- Top fitting of a drop-out fuse tube, 30 mm outside. It carries 100 A from the fuse link to a sprung contact, outdoors near the coast.
- Datum: the tube's top end, on its axis.
- Link: 19 mm button, sheath up to 11.5 mm, clamped from above by an M24 x 1.5 plug. On a fault, gas near 90 bar must pass the button.
- Contact: two leaves toward the insulator, 4 to 25 mm up and about 50 mm off axis, leaning 3 degrees outward from the tube. Their facing grooves, R5.2, are 32.5 mm apart at rest and should press with 34 N a side. Each leaf is 1.3 mm spring steel behind 0.8 mm copper, 30 mm wide at the root and 76 mm from base to groove. The contact is greased.
- A 14 mm rivet head stops the closing tube 56 mm off axis, 21 to 28 mm up.
- When the link melts the tube sinks endways; the leaves should help it.
- A hook stick's 16 mm prong opens and closes it with up to 150 N.
- 50,000 yearly.

Barrel, pull ring, arm and contact nose point in different directions, so I cast them as one piece. Investment-cast brass conducts, resists salt and needs cutting mainly at bores and threads.

The socket, 30.25 mm wide and 20 mm deep, leaves a thin gap for epoxy. If 90 bar acted on the whole tube section, the bond would carry 9 x 707 / (π x 30 x 20) = 3.4 MPa. Four M3 screws back it up, in bosses that give nearly 3 mm of thread.

An 11.6 mm hole centres the sheath below a 22.5 mm seat. Four flutes, 7 mm wide and 26 mm across, lead gas past the button.

The arm is 8 mm thick and about 62 mm² in section at its narrowest: 100 / 62 = 1.6 A/mm². The nose's rounded sides fit the grooves. It is 33.1 mm wide at the leaves' lower edges. A leaf's stiffness is about 3 x (193,000 x 5.5 + 120,000 x 1.3) / 76³ = 8.3 N/mm, so 34 N takes about 4 mm a side. Leaves 32.5 mm apart at rest are spread only 0.3 mm a side and press with only 2.5 N, a weak grip for 100 A. I therefore ask the contact's designer to bend the leaves inward by 3.75 mm a side at the grooves, to stand 25 mm apart at rest. The nose then spreads them (33.1 - 25) / 2 = 4.05 mm a side, which gives about 34 N. A nose 41 mm wide would need no such bend, but it would jam the leaves against the steel band round them, which is 38 mm wide inside. The nose's flanks slope 12 degrees where the leaves bear, which turns their grip into a downward push.

The ring leaves over 25 mm clear for the prong.

The part in build123d (millimetres):

```python
"""Upper ferrule. The origin is on the axis at its lower end, 20 mm below the tube's top end.
+x is up the tube, and the insulator lies toward -z."""

from math import cos, radians, tan
from build123d import *

SHED_D = 95
AXIS_Z = SHED_D / 2
SADDLE_X = 164
SADDLE_RISE = 34
SADDLE_W = 30
LEAF_T = 0.8
GROOVE_Y = 18
GROOVE_Z = 76
GROOVE_R = 6
GROOVE_SLOPE = 30
TIP_W = 21
PIVOT_Z = 42.5
TUBE_L = 307
TUBE_TILT = 3
FERRULE_D, BEAD_D, SOCKET_D, BLEND_R = 34, 36, 30.25, 2
UPPER_AT = 287
UPPER_L = 39
SOCKET_L = TUBE_L - UPPER_AT
UPPER_SCREWS = [(8, turn) for turn in (45, 135, 225, 315)]  # along the ferrule, round it
RING_AT, RING_R, RING_BAR = (18.5, 30), 16, 4.6
THREAD_D, THREAD_PITCH, TAP_DEPTH, SEAT_DEPTH = 24, 1.5, 13.5, 16
LINK_HOLE = 11.6  # centres an IEEE C37.42 link by its sheath, 11.5 at most
FLUTE_SPAN = 26
FLUTE_W = 7
FLUTE_TURN = 45
NOSE_R, NOSE_X, NOSE_L, NOSE_TAPER, NOSE_TIP_W = GROOVE_R - LEAF_T, 19, 28, 21, 12
LAND_SLOPE, LAND_AT = 12, NOSE_X - SADDLE_W / 2 + TIP_W  # the leaves bear on the land this far behind the tip
NOSE_W = 2 * (GROOVE_Y - GROOVE_R / cos(radians(GROOVE_SLOPE)) + NOSE_R) + 0.6  # there it spreads the leaves, 32.5 apart at rest, by 0.3 a side, and by 4 once they are bent to stand 25 apart
KNEE_AT = (11, -34)
LUG_T = 8
TOGGLE_L = 40
TOGGLE_ANGLE = 57
AXIS = Pos(0, 0, AXIS_Z)
UPPER, LOWER = (AXIS * Pos(x, 0, SADDLE_RISE) for x in (SADDLE_X, -SADDLE_X))
TOGGLE = LOWER * Pos(0, 0, PIVOT_Z) * Rot(0, -TOGGLE_ANGLE, 0)
KNEE = TOGGLE * Pos(TOGGLE_L, 0, 0)
TUBE = KNEE * Rot(0, TOGGLE_ANGLE - TUBE_TILT, 0) * Pos(-KNEE_AT[0], 0, -KNEE_AT[1])
NOSE = (TUBE * Pos(UPPER_AT, 0, 0)).inverse() * UPPER * Pos(NOSE_X, 0, GROOVE_Z) * Plane.YZ.location  # its tip, on the ferrule
ALONG = Rot(0, 90, 0)
FLIP = Rot(180, 0, 0)
ON, UNDER = (Align.CENTER, Align.CENTER, Align.MIN), (Align.CENTER, Align.CENTER, Align.MAX)


def rounded(points):
    """A line through corners (x, y) or (x, y, radius)."""
    with BuildLine() as line:
        at = Vector(points[0])
        for (x, y, *radius), after in zip(points[1:], points[2:]):
            corner = Vector(x, y)
            come, go = (corner - at).normalized(), (Vector(after[:2]) - corner).normalized()
            cut = sum(radius) * tan(radians(come.get_angle(go)) / 2)
            Line(at, corner - come * cut)
            at = corner + go * cut
            if cut:
                TangentArc(corner - come * cut, at, tangent=come)
        Line(at, points[-1])
    return line.wire()


def filled(wire):
    face = Face(wire).clean()
    return face if face.normal_at().Z > 0 else -face


def outline(points):
    start = tuple((Vector(points[0][:2]) + Vector(points[-1][:2])) / 2)
    return filled(rounded([start, *points, start]))


def screw_seats(screws):
    return [Pos(along, 0, 0) * Rot(turn, 0, 0) * Pos(0, 0, BEAD_D / 2) for along, turn in screws]


def ferrule_body(length, shoulder, screws):
    """A solid barrel along x with a low boss under each screw."""
    with BuildPart() as part:
        with BuildSketch():
            add(outline([(0, 0), (length, 0), (length, FERRULE_D / 2, shoulder), (0, FERRULE_D / 2)]))
        revolve(axis=Axis.X)
        with Locations(screw_seats(screws)):
            Cone(5.5, 3, 2.5, align=UNDER)
    return part.part


def bead(at):
    with BuildPart() as part:
        with BuildSketch():
            add(outline([(at, 0), (at + 3, 0), (at + 3, BEAD_D / 2, 0.8), (at, BEAD_D / 2, 0.8)]))
        revolve(axis=Axis.X)
    return part.part


def upper_ferrule_casting():
    with BuildPart() as part:
        add([ferrule_body(UPPER_L, 3, UPPER_SCREWS), bead(0)])
        with BuildLine(Plane.XZ) as ring:  # pull ring for a hook stick
            arc = CenterArc(RING_AT, RING_R, 255, -233)
            PolarLine(arc @ 1, 15, direction=arc % 1)
        with BuildSketch(Plane(arc @ 0, z_dir=arc % 0)):
            Circle(RING_BAR / 2)
        sweep(path=ring.wire())
        with Locations(Pos(UPPER_L - 8, 0, 13) * Rot(0, 32, 0)):
            Cylinder(RING_BAR / 2 - 0.3, 13.5, align=ON)
        fillet(part.edges(Select.NEW).filter_by_position(Axis.Z, 0, BEAD_D / 2), BLEND_R)
        with BuildSketch(Plane.XZ):  # arm
            add(outline([(18, -12), (33, -12), (29, -50), (22, -50)]))
        extrude(amount=LUG_T / 2, both=True)
        fillet(part.edges(Select.NEW), BLEND_R)
        # The nose is a wedge in the leaves' grooves, so that they help to push the unlatched tube down
        for back in (NOSE_L, NOSE_TAPER, 0):
            with BuildSketch(Plane(NOSE).offset(-back)):
                SlotOverall(NOSE_W + 2 * (back - LAND_AT) * tan(radians(LAND_SLOPE)) if back else NOSE_TIP_W, 2 * NOSE_R)
        loft(ruled=True)
        split(bisect_by=Plane.YZ.offset(NOSE.position.X - 0.3), keep=Keep.BOTTOM)  # the gate is ground off square
    return part.part


def flutes():
    with BuildPart() as part:
        with BuildSketch(Plane.YZ):
            with PolarLocations(0, 2, FLUTE_TURN, 180):
                RectangleRounded(FLUTE_SPAN, FLUTE_W, 1.5)
        extrude(amount=UPPER_L - TAP_DEPTH + 1)
    return part.part


def up(place, height):
    return place * Pos(0, 0, height)


with BuildPart() as part:
    add(upper_ferrule_casting())
    add(flutes(), mode=Mode.SUBTRACT)
    with Locations(ALONG * FLIP):
        CounterBoreHole(LINK_HOLE / 2, SOCKET_D / 2, SOCKET_L)
    with Locations(up(ALONG, UPPER_L)):
        Hole(THREAD_D / 2, TAP_DEPTH)
        Hole((THREAD_D - THREAD_PITCH) / 2, SEAT_DEPTH)
    with Locations(screw_seats(UPPER_SCREWS)):
        Hole(3 / 2, 4)

result = part.part
```
